Three lines of plastic slide strip support a conveyor belt between its edges. This rail holds one strip on a straight, and must fit both before and after the curve. Lengths count from the end of the arc, heights from the top of the cross members.
- Cross members: 40 mm wide, centred at 160 and 500, with a slot for M6 hammer nuts on top.
- Slide strip: 16 x 6 mm, top face at height 24. It needs guiding sideways, must be free to grow lengthwise, and is held by one M4 screw 20 mm from the end where the belt arrives. The screw is countersunk and of nylon, so that it wears down with the strip. Let it wear by up to 3 mm.
- The curve's rail ends at 95. After the curve, strips there grow up to 7 mm toward this one.
- Sprocket teeth start at 598.
- Load: 430 N/m at worst, if one rail carries the whole belt.
- 5 to 35 °C, dry, dusty.
- 1,200 a year.

The rail lifts a soft strip to belt height and keeps it straight while it grows. At 1,200 a year it is extruded in 6063-T6, then sawn to 490 mm, drilled, tapped and anodised.

It is a hollow bar 20 mm wide. The strip lies 18 mm up, in a channel 16.5 mm wide and 3 mm deep. Half of the strip's 6 mm stands proud, so 3 mm can wear off before the belt meets metal.

The M6 heads pass through 11 mm holes in the top wall and clamp the 4 mm floor. They stay below the strip and do not squeeze the hollow. M4 threads near both ends let one rail serve both straights.

Between cross members the span is 340 mm, so the moment is 0.43 × 340²/8 = 6,200 N mm. The floor and top wall, 80 mm² each and 14 mm apart, take it at 5.5 MPa.

The rail starts at 105, which leaves 10 mm for the curve's strips to grow, and stops at 595, short of the sprockets.

The model, in build123d:

```python
"""Straight rail. x counts from its middle, 350 mm from the end of the arc, and points away from the arc; z counts from the top of the cross members."""

from functools import cache
from build123d import *

JOINT_AT = 100
CLEAR = {4: 4.5, 5: 5.5, 6: 6.6, 8: 9}
EDGE_BREAK = 0.5
BED_Z = 44  # the slide strip's top face, from the middle of the cross members
BEAM = 40
BEAMS_AT = (160, 500)
SLIDE_W = 16
SLIDE_T = 6
SLIDE_PLAY = 0.5
SLIDE_KEEPER = 20
RAIL_W = 20
RAIL_H = BED_Z - SLIDE_T - BEAM / 2
RAIL_WALL, RAIL_FLOOR, RAIL_RIM = 2.5, 4, 3
RAIL_END, RAIL_BORE = 595, 11
RAIL_GAP = 10  # a strip grows 0.2 a metre and degree; the gap at its free end takes 20 degrees
RAIL_START = JOINT_AT + RAIL_GAP / 2
RAIL_L, RAIL_MID = RAIL_END - RAIL_START, (RAIL_START + RAIL_END) / 2


@cache
def rail_section():
    """A hollow bar with a shallow channel on top, in which the slide strip lies and grows."""
    with BuildSketch(mode=Mode.PRIVATE) as section:
        RectangleRounded(RAIL_W, RAIL_H + RAIL_RIM, EDGE_BREAK, align=(Align.CENTER, Align.MIN))
        with Locations((0, RAIL_H / 2)):
            RectangleRounded(RAIL_W - 2 * RAIL_WALL, RAIL_H - 2 * RAIL_FLOOR, 1, mode=Mode.SUBTRACT)
        with Locations((0, RAIL_H)):
            Rectangle(SLIDE_W + SLIDE_PLAY, RAIL_RIM, align=(Align.CENTER, Align.MIN), mode=Mode.SUBTRACT)
    return section.sketch


def drilled_rail(bar, screws, keepers):
    """Its screws pass the top wall and bear on the floor; the top wall is tapped M4 for the slide strip."""
    with BuildPart() as rail:
        add(bar)
        with Locations(*[place * Pos(0, 0, RAIL_H) for place in screws]):
            CounterBoreHole(CLEAR[6] / 2, RAIL_BORE / 2, RAIL_H / 2)
        with Locations(*[place * Pos(0, 0, RAIL_H) for place in keepers]):
            Hole(4 / 2, RAIL_H / 2)
    return rail.part


def straight_rail_screws():
    return [Pos(at - RAIL_MID, 0, 0) for at in BEAMS_AT]


def straight_rail_keepers():
    """One at each end, so that the rail fits both straights; the upstream one is used."""
    return [Pos(end * (RAIL_L / 2 - SLIDE_KEEPER), 0, 0) for end in (-1, 1)]


with BuildPart() as bar:
    extrude(Plane.YZ * rail_section(), RAIL_L / 2, both=True)

result = drilled_rail(bar.part, straight_rail_screws(), straight_rail_keepers())
```
